Please design the front wing of a toy racing car, 100,000 a year. It hangs under the nose from two round posts, 5.5 mm across, on the centre line, each bored for a 2.6 x 8 mm tapping screw. From the end of the rear post, the front one is 13 mm ahead and ends 3.9 mm lower; the nose's underside is 4.5 mm above each end and falls forward by 0.3 mm per mm. The front wheels, 39 to 59 mm each side of centre, reach to 9 mm behind the datum, with their axles 7.1 mm below it. The toy's feet end 8.7 mm ahead of it, between 12.2 and 26.5 mm each side, and slope back from there to 36.5 mm each side, 3 mm behind the datum. The road is 26.1 mm below, with 5 mm to stay clear, and the car may be 160 mm wide. The wing meets skirting boards first, with 0.4 kg at 1 m/s, or 0.2 J, and children lift the nose off by it with about 10 N.

A wing that is hit first has to be tough and light, so it is an ABS shell with 1.6 mm walls, open below. Its top follows the nose's slope and it is 10 mm deep, which leaves about 10 mm over the road. A 1 mm rib on each side, 26 mm from the centre, ties the front wall to the rear one.

The rear edge is cut back round the feet and clears them by 0.7 mm. The end plates, 3 mm thick and 112 mm apart over their outsides, stand just ahead of the wheels; with the fairings outside them the wing is about 122 mm wide.

The nose's posts drop into two sockets of 5.7 mm, which take the sideways knocks, and a screw from below goes up through each. The piece is injection moulded and drawn upward; the parting steps up to the heel of an end plate, where the gate is.

The model, in CadQuery:

```python
"""Front wing, drawn in the car's frame: the front is toward -y, the road at z = 0, and the datum, the end of the rear post, at (0, -178, 26.1)."""

import math
import cadquery as cq

WALL = 1.6
DRAFT = 1.0
RIB_DRAFT = 0.6
GAP = 0.2  # play of a post in its socket, on the diameter
LINE_W, LINE_DEPTH = 0.6, 0.35  # panel lines
BOSS_D = 5.5
CLEAR_D = 2.8


def rect(u0, u1, v0, v1):
    return [(u0, v0), (u1, v0), (u1, v1), (u0, v1)]


def both(half):
    """A symmetric outline from its right half."""
    return half + [(-u, v) for u, v in half[::-1] if u]


def heading(a, b):
    length = math.dist(a, b)
    return (b[0] - a[0]) / length, (b[1] - a[1]) / length


def corners(outline):
    return list(zip(outline[-1:] + outline[:-1], outline, outline[1:] + outline[:1]))


def inset(outline, by):
    """The outline moved inward."""
    turn = math.copysign(1, sum(b[0] * c[1] - b[1] * c[0] for _, b, c in corners(outline)))
    moved = []
    for a, b, c in corners(outline):
        p, q = heading(a, b), heading(b, c)
        reach = turn * by / (1 + p[0] * q[0] + p[1] * q[1])
        moved.append((b[0] - reach * (p[1] + q[1]), b[1] + reach * (p[0] + q[0])))
    return moved


def line(path, width=LINE_W):
    """The outline of a strip along a path."""
    ways = [heading(a, b) for a, b in zip(path, path[1:])]
    left, right = [], []
    for (u, v), p, q in zip(path, ways[:1] + ways, ways + ways[-1:]):
        reach = width / 2 / (1 + p[0] * q[0] + p[1] * q[1])
        left.append((u - reach * (p[1] + q[1]), v + reach * (p[0] + q[0])))
        right.append((u + reach * (p[1] + q[1]), v - reach * (p[0] + q[0])))
    return left + right[::-1]


def stack(outline, levels, wall=0.0, slope=0.0):
    """A loft of the outline through levels (height, inset), which rise by slope along y. With a wall: the room inside it."""
    section = [(h, -by) for h, by in levels] + [(levels[-1][0], -99), (levels[0][0], -99)]
    wires = [
        cq.Wire.makePolygon([(x, y, h + slope * y) for x, y in inset(outline, -by)], close=True)
        for h, by in inset(section, wall)[:-2]
    ]
    return cq.Workplane(obj=cq.Solid.makeLoft(wires, True))


def pad(outline, start, end, draft=DRAFT, wall=0.0):
    """The outline extruded from start up to end, narrowing by the draft. With a wall: the room inside, open at start."""
    past = wall + 1 if wall else 0
    lean = math.tan(math.radians(draft))
    return stack(outline, [(start - past, -past * lean), (end, (end - start) * lean)], wall)


def facet(body, a, b, c, wall=0.0):
    """Cuts off what lies above the plane through three points."""
    normal = (cq.Vector(b) - cq.Vector(a)).cross(cq.Vector(c) - cq.Vector(a))
    above = cq.Workplane(cq.Plane(origin=a, normal=normal)).workplane(offset=-wall).rect(200, 200).extrude(100)
    return body.cut(above)


WING_SCREWS = [(0, -178), (0, -191)]
WING_SLOPE, WING_Z = 0.3, 30 + 180 * 0.3  # the front wing's top, carried on to y = 0
WING_DEPTH, WING_FOOT = 10.0, 9.5
LEADING = both([(0, -213.3), (27.5, -206.3), (41, -194.6), (62, -192), (62, -160)])
TRAILING = both([(54, -220), (54, -176.5), (47, -177), (37.3, -176.3), (27.3, -187.4), (11, -187.4), (6.5, -173)])
END_IN, END_OUT = 53.0, 56.0
END_FRONT, END_BACK, END_R = -194.8, -169.7, 1.2
END_TOP = [(-197, 5), (-197, 31), (-193, 33.6), (-172.5, 39.5), (-168, 36), (-168, 5)]
END_HEEL = 19.0
END_FOOT = [(-200, 5), (-200, 15.3), (-186, 15.3), (-178, END_HEEL), (-168, END_HEEL), (-168, 5)]
BUMP = [(53.8, -192), (57.8, -191), (60.8, -183), (60.8, -171.5), (53.8, -171)]


def wing_z(y):
    return WING_Z + WING_SLOPE * y


def wing_boss_z(y):
    """Where the nose's boss meets the front wing."""
    return wing_z(y) - 4.5


def posts(d, drop=0.0):
    """Round posts at the screws, d across at the foot and wider toward the top."""
    cones = []
    for x, y in WING_SCREWS:
        z = wing_boss_z(y) - drop
        top = d / 2 + (40 - z) * math.tan(math.radians(DRAFT))
        cones.append(cq.Solid.makeCone(d / 2, top, 40 - z, cq.Vector(x, y, z)))
    return cq.Workplane(obj=cq.Compound.makeCompound(cones))


def front_wing_form(wall=0.0):
    steps = [(WING_Z - 26, -0.35), (WING_Z - 6.2, 0), (WING_Z - 5.8, 0.7), (WING_Z, 4.6)]
    if wall:
        steps.pop(2)
    return stack(LEADING, steps, wall, WING_SLOPE).intersect(pad(TRAILING, WING_FOOT, 50, wall=wall))


def bump_form(wall=0.0):
    bump = pad(BUMP, WING_FOOT, 40, wall=wall)
    bump = facet(bump, (56, -172, 30.5), (56, -186, 30), (60.5, -172, 26), wall)
    return facet(bump, (56, -184, 30), (56, -191, 22), (60.5, -178, 26.3), wall)


def end_plan(z, by):
    """The end plate's section at height z, moved inward."""
    return (
        cq.Workplane("XY", origin=(0, 0, z))
        .moveTo(END_IN + by, END_FRONT + by)
        .lineTo(END_OUT - END_R, END_FRONT + by)
        .tangentArcPoint((END_OUT - by, END_FRONT + END_R), relative=False)
        .lineTo(END_OUT - by, END_BACK - END_R)
        .tangentArcPoint((END_OUT - END_R, END_BACK - by), relative=False)
        .lineTo(END_IN + by, END_BACK - by)
        .close()
        .val()
    )


def front_wing_skin():
    vane = [(44, -171.8), (45.4, -171), (54.2, -180.5), (54.2, -183)]
    lean = (45 - WING_FOOT) * math.tan(math.radians(RIB_DRAFT))
    end = cq.Workplane(obj=cq.Solid.makeLoft([end_plan(WING_FOOT, 0), end_plan(45, lean)], True))
    profile = (
        cq.Workplane("YZ", origin=(END_IN - 0.1, 0, 0))
        .polyline(END_TOP)
        .close()
        .extrude(END_OUT - END_IN + 0.2)
        .faces("<X or >X")
        .edges()
        .chamfer(1.1)
    )
    side = end.intersect(profile).union(bump_form()).union(pad(vane, WING_FOOT, 34.3, RIB_DRAFT))
    skin = front_wing_form().union(side).union(side.mirror("YZ"))

    # panel lines and fasteners, sunk into the surface
    lines = (
        cq.Workplane("XY", origin=(0, 0, 12))
        .polyline(line([(5.6, -211), (7, -208.6), (26.2, -203.7), (37.6, -193.8), (39, -195.2)]))
        .close()
        .polyline(line([(41.5, -192.4), (52.4, -191)]))
        .close()
        .extrude(28)
    )
    dots = (
        cq.Workplane("XY", origin=(0, 0, 20))
        .pushPoints([(7, -204.5), (23.5, -200.5), (36.3, -182), (46.5, -179.3)])
        .circle(0.7)
        .extrude(20)
    )
    marks = lines.union(dots).cut(front_wing_form(LINE_DEPTH))
    return skin.cut(marks).cut(marks.mirror("YZ")).cut(posts(BOSS_D + GAP))


# the underside, parallel to the top
underside = (
    cq.Workplane("YZ")
    .polyline([(-220, 0), (-160, 0), (-160, wing_z(-160) - WING_DEPTH), (-220, wing_z(-220) - WING_DEPTH)])
    .close()
    .extrude(60, both=True)
    .intersect(pad(rect(-END_IN - 0.3, END_IN + 0.3, -225, -155), 0, 40, RIB_DRAFT))
)
foot = cq.Workplane("YZ", origin=(END_IN - 0.2, 0, 0)).polyline(END_FOOT).close().extrude(70 - END_IN + 0.2)
wing = front_wing_skin().cut(underside).cut(foot).cut(foot.mirror("YZ"))

# the room inside, with ribs that thicken from their tips toward the wall
rib = pad(rect(26, 27, -220, -170), WING_FOOT, 40, -RIB_DRAFT)
room = front_wing_form(WALL).cut(posts(BOSS_D + GAP + 2 * 1.3, WALL)).cut(rib).cut(rib.mirror("YZ"))
wing = wing.cut(room)

pocket = bump_form(WALL).intersect(pad(rect(END_OUT - 1, 70, -200, -160), 0, 40, RIB_DRAFT))
screws = cq.Workplane("XY", origin=(0, 0, 10)).pushPoints(WING_SCREWS).circle(CLEAR_D / 2).extrude(30)
wing = wing.cut(pocket).cut(pocket.mirror("YZ")).cut(screws)

result = wing
```
